This part closes a buried canister and carries every cable entry. From the canister's axis, x to the right and z up, entry tubes pass through it at z = 34 (15 mm outside, x = 0 and ±26.5), at z = 7 (21.3 mm, x = 0 and ±33) and at z = -25 (an oval, 63 x 24 mm, x = 0). It lands on the end of a 316L tube, 114.3 mm outside with a 1.6 mm wall. Five M6 screws on a 138 mm circle, the first at the top, pull it down with 2.4 kN each against a rubber seal outside that tube. A 100 mm wide steel tray stands on its inner face, and an M6 earth stud on the outer face at x = 18, z = -53. Salty soil, 0.4 bar inside, at most 175 mm across, 2,000 a year.

The screws govern the thickness. Each pulls 11.85 mm outside the tube's edge, and its share of that edge is 72 mm long. A 4 mm plate sees about 2,400 x 11.85 / 191 = 149 MPa there, under the 170 MPa or so of 316L; 3 mm would see 265 MPa and yield. Stress beside the screws is higher, so their torque must be kept.

A laser cuts the disc and all twelve openings from 316L plate in one setting. The entry openings are 0.4 mm larger than their tubes, so raw stock drops in for welding. The narrowest web, between the middle round entries, is 8.45 mm, over twice the thickness.

Screw holes are 6.6 mm, and the 154 mm outside leaves 4.7 mm beyond them. Tray and stud are welded to the faces, so neither needs a hole that could leak.

The model, in FreeCAD:

```python
"""Base plate. The brief's z is y here; the inner face lies at z = 0 and the outer at z = BASE_T."""

import FreeCAD as App
import Part
from FreeCAD import Vector
from math import cos, radians, sin

FLANGE_D = 154
BASE_T = 4
SCREWS, SCREW_PCD = 5, 138
SCREW_HOLE = 6.6
TUBE_PLAY = 0.4  # across raw tube in a cut hole
SMALL_D, SMALL_PITCH, SMALL_Z = 15, 26.5, 34
LARGE_D, LARGE_PITCH, LARGE_Z = 21.3, 33, 7  # DN15 pipe
OVAL_W = 63
OVAL_H = 24
OVAL_Z = -25
SCREW_ANGLES = [90 + i * 360 / SCREWS for i in range(SCREWS)]
SCREW_SPOTS = [Vector(SCREW_PCD / 2 * cos(radians(a)), SCREW_PCD / 2 * sin(radians(a)), 0) for a in SCREW_ANGLES]
SMALL_SPOTS = [Vector(i * SMALL_PITCH, SMALL_Z, 0) for i in (-1, 0, 1)]
LARGE_SPOTS = [Vector(i * LARGE_PITCH, LARGE_Z, 0) for i in (-1, 0, 1)]

plate = Part.makeCylinder(FLANGE_D / 2, BASE_T)

holes = [Part.makeCylinder(SCREW_HOLE / 2, BASE_T, p) for p in SCREW_SPOTS]
holes += [Part.makeCylinder((SMALL_D + TUBE_PLAY) / 2, BASE_T, p) for p in SMALL_SPOTS]
holes += [Part.makeCylinder((LARGE_D + TUBE_PLAY) / 2, BASE_T, p) for p in LARGE_SPOTS]

# Oval opening: two straight sides joined by half circles
r = (OVAL_H + TUBE_PLAY) / 2
end = (OVAL_W + TUBE_PLAY) / 2
x = end - r
bottom, top = OVAL_Z - r, OVAL_Z + r
oval = Part.Wire([
    Part.LineSegment(Vector(-x, bottom, 0), Vector(x, bottom, 0)).toShape(),
    Part.Arc(Vector(x, bottom, 0), Vector(end, OVAL_Z, 0), Vector(x, top, 0)).toShape(),
    Part.LineSegment(Vector(x, top, 0), Vector(-x, top, 0)).toShape(),
    Part.Arc(Vector(-x, top, 0), Vector(-end, OVAL_Z, 0), Vector(-x, bottom, 0)).toShape(),
])
holes.append(Part.Face(oval).extrude(Vector(0, 0, BASE_T)))

result = plate.cut(holes)
Part.show(result)
```
